A round tower is closed by two 2 mm aluminium sheets, a fixed front and a removable rear cover. They meet in two upright seams, and each seam needs a backing so that sealant cannot fall through. 300 pieces a year.

Datum: the tower's axis, heights from the bench. The sheets' inner radius is 123 mm. Each seam is 0.9 mm wide and lies 23° behind the sideways direction. The front sheet starts at height 188; a top plate closes the tower at 777. The backing stays with the front sheet when the cover comes off.

Inside, a fixing block at height 407 to 423 has a flat side 106 mm from the tower's middle plane, reaching past the seam. The backing must clear it. There is no load beyond the pressure of a sealant gun; the area is wiped with disinfectant.

The seam wants a smooth floor for sealant, so I back it with a strip curved to the sheets' inner radius of 123 mm. It is 2 mm aluminium like the skins, laser cut and then pressed to the curve in a press brake with a radius tool, because a strip this narrow does not span the rolls of a bending machine. It is bonded to the front sheet only.

It spans 9°, or 19 mm. That gives nearly 10 mm of bond behind the front sheet and almost 9 mm behind the cover. The fixing block sets the limit: the strip's inner corner lies 107.3 mm from the middle plane, 1.3 mm clear of the block. A lap of 6° either way would touch it.

The strip is 589 mm long, from the front sheet's lower edge to the underside of the top plate, so the seam is backed in one piece up to that plate. It needs no holes.

The part in OpenSCAD (millimetres):

```openscad
/*
Seam strip.

The tower's axis stands at x = 0, y = 68, and z = 0 is the strip's lower end, at height 188.
The strip is drawn straight out sideways, along +X; in the tower it sits 23 degrees further back round the axis.
*/

$fn = 960;

TOWER_Y = 68;
TOWER_R = 125;
TOWER_TOP = 795;
SKIN_T = 2;
SKIN_BOTTOM = 188;
SEAM_LAP = 4.5;  // a strip backs each seam so many degrees either way
TOWER_BORE = TOWER_R - SKIN_T;
TOP_T = 18;
FRAME_TOP = TOWER_TOP - TOP_T;

function on_tower(angle, r) = [r * cos(angle), TOWER_Y + r * sin(angle)];

// Plan of a stretch of the tower's round wall, from its outer radius.
module shell_arc(radius, start, end) {
    steps = ceil($fn * (end - start) / 360);
    polygon(concat(
        [for (i = [0 : steps]) on_tower(start + (end - start) * i / steps, radius)],
        [for (i = [0 : steps]) on_tower(end - (end - start) * i / steps, radius - SKIN_T)]
    ));
}

module seam_strip() {
    linear_extrude(height = FRAME_TOP - SKIN_BOTTOM)
        shell_arc(TOWER_BORE, -SEAM_LAP, SEAM_LAP);
}

seam_strip();
```
